- Job: weld-on half of a reopenable metal gasket joint in a high purity gas line; 20,000 a year.
- Datum: the plane where it first touches the gasket, z = 0; lengths run towards the weld.
- Gasket: annealed stainless, 19.8 × 11.2 × 0.7 mm, dented about 0.1 mm on a 14.5 mm circle. The opposing bore is 10.2 mm.
- Gasket retainer: clips over 18.8 mm diameter.
- Nut: pushes at z = 4.8 mm with up to 21 kN (estimate). Rear bore 15.5 mm, edge broken 0.2 mm, thread minor diameter 20.26 mm, length 22.4 mm. Drawn back, it must bare the retainer's seat and stay off the weld stub.
- Tube: 6.35 mm outside, 0.89 mm wall, butt welded without filler. The weld head needs 16 mm clear.
- Gas: 296 bar (rating; in service at most 249 bar up to 37 °C, 210 bar up to 93 °C, 169 bar up to 204 °C) or vacuum, dry, including chlorine; 1.2 cm³ held at most, no pockets; Ra 0.4 µm.
- Baked at 200 °C, under vacuum or purge.
- Length: 52 mm at most.
- The shop has no face-grooving tools.

The nut's 21 kN settles the metal. It lands on a ring from 15.9 to 19.2 mm diameter, 91 mm², so the pressure is 231 MPa. Annealed 316L yields at about 170 MPa, so I use cold-drawn 316L bar of at least 450 MPa and turn the gland in one piece, with no inner joint to leak.

- **Bead:** 0.8 mm radius, 0.6 mm proud. After the dent the lands stay 0.5 mm off the gasket. One ordinary insert can turn both flanks.
- **Passage:** 4.57 mm, as in the tube, opening through a 90° cone to 10.2 mm. It holds about 0.9 cm³ and has no step.
- **Collar:** 20.2 mm, to pass the nut's thread.
- **Shank:** 15.2 mm, ending at z = 26.65 mm. The drawn-back nut then starts at 4.25 mm, behind the nose's end at 3.2 mm.
- **Stub:** 19.05 mm long, with a square, sharp end for the weld.

Honing the bore, polishing the bead and electropolishing give the surface.

The model, in CadQuery:

```python
"""Gland. The axis is Z, with the bead's crest at z = 0."""

from math import sqrt
import cadquery as cq

LENGTH = 45.7  # from the bead's crest to the weld end
ROOT_R = 0.2  # inside corners
EDGE_BREAK = 0.1  # edges that the nut slides over
STUB_D = 6.35
STUB_L = 19.05
BORE_D = 4.57
SHANK_D = 15.2  # slides in the nut's 15.5 bore
HEAD_L = 4.8  # from the crest to the collar's back, on which the nut bears
COLLAR_D = 20.2  # passes the female nut's 7/8-14 UNF thread
COLLAR_T = 1.6
COLLAR_CHAMFER = 0.5
NOSE_D = 18.8  # takes the gasket's retainer
NOSE_CHAMFER = 0.4  # leads the retainer on
BEAD_D = 14.5  # crest circle
BEAD_R = 0.8  # round section
BEAD_H = 0.6  # proud of the land
MOUTH_D = 10.2  # the bore of a face seal 1/2, with a flat land between it and the bead
MOUTH_ANGLE = 90  # cone from the mouth down to the tube's bore
BEAD_W = 2 * sqrt(BEAD_R**2 - (BEAD_R - BEAD_H) ** 2)  # width at its foot
COLLAR_Z = HEAD_L - COLLAR_T
STEP_Z = LENGTH - STUB_L


def rims(part, *places):
    """The circular edges at the given places, each a diameter d and a height z."""
    return part.edges("%CIRCLE").filter(
        lambda edge: any(
            abs(edge.radius() - d / 2) < 0.01 and abs(edge.Center().z - z) < 0.01
            for d, z in places
        )
    )


# Nose, collar, shank and stub
gland = (
    cq.Workplane("XY", origin=(0, 0, BEAD_H))
    .circle(NOSE_D / 2).extrude(COLLAR_Z - BEAD_H)
    .faces(">Z").workplane().circle(COLLAR_D / 2).extrude(COLLAR_T)
    .faces(">Z").workplane().circle(SHANK_D / 2).extrude(STEP_Z - HEAD_L)
    .faces(">Z").workplane().circle(STUB_D / 2).extrude(STUB_L)
)

# Sealing bead
bead = cq.Solid.makeTorus(BEAD_D / 2, BEAD_R, cq.Vector(0, 0, BEAD_R), cq.Vector(0, 0, 1))
gland = gland.union(cq.Workplane(obj=bead))

# Through bore with its coned mouth
gland = (
    gland.copyWorkplane(cq.Workplane("YX", origin=(0, 0, BEAD_H)))
    .cskHole(BORE_D, MOUTH_D, MOUTH_ANGLE)
)

# Edges
gland = rims(gland, (COLLAR_D, HEAD_L)).chamfer(COLLAR_CHAMFER)
gland = rims(gland, (NOSE_D, BEAD_H)).chamfer(NOSE_CHAMFER)
gland = rims(gland, (SHANK_D, STEP_Z), (COLLAR_D, COLLAR_Z)).chamfer(EDGE_BREAK)
gland = rims(
    gland,
    (STUB_D, STEP_Z),
    (SHANK_D, HEAD_L),
    (NOSE_D, COLLAR_Z),
    (BEAD_D + BEAD_W, BEAD_H),
    (BEAD_D - BEAD_W, BEAD_H),
).fillet(ROOT_R)

result = gland
```
